- Shields the end of a hot table's plate, which reaches 300 °C, so that less heat leaves sideways.
- It stands on a sheet pan and is cemented there. Distances are inward from the table's end face, heights from the pan.
- The plate's thick core ends at 55 when cold and 41 when hot.
- The plate's rim overhangs the board with its underside at 88. Levelling may lower it by 3.
- Screw ends reach in to 6.5, and a sheet upstand to 9.5.
- Across the table, boards along the front and rear leave 562 and 567 from the centreline.
- No load but its own weight. 40 a year.

The room between the upstand at 9.5 and the hot plate at 41 is about 31. A 25 ceramic fibre board fits it, standing from 13 to 38, with 3.5 outside it and 3 left when the plate is fully grown. A board of 40 would be pushed by the plate.

The height is 85. That is 3 under the rim, just what levelling can take up, so the plate can touch the board but not load it. The length of 1124 fits between the front and rear boards.

Nothing passes through it, so it is a plain strip sawn from the sheet, with no holes or notches. Cement on the pan is enough, as it carries nothing.

The model, in CadQuery:

```python
"""End insulation, drawn lying on its outer face.

X runs across the table from its centreline. Y points up, with 0 at mid-height, 42.5 over the pan.
Z points inward, with 0 at 13 from the table's end face.
"""

import cadquery as cq

WIDTH = 1200
FRONT = -WIDTH / 2
BOARD_T, BOARD_SETBACK, EDGE_BOARD_H = 25, 13, 85
BOARD_FRONT = FRONT + BOARD_SETBACK + BOARD_T

result = cq.Workplane("XY").box(
    -2 * BOARD_FRONT, EDGE_BOARD_H, BOARD_T, centered=(True, True, False)
)
```
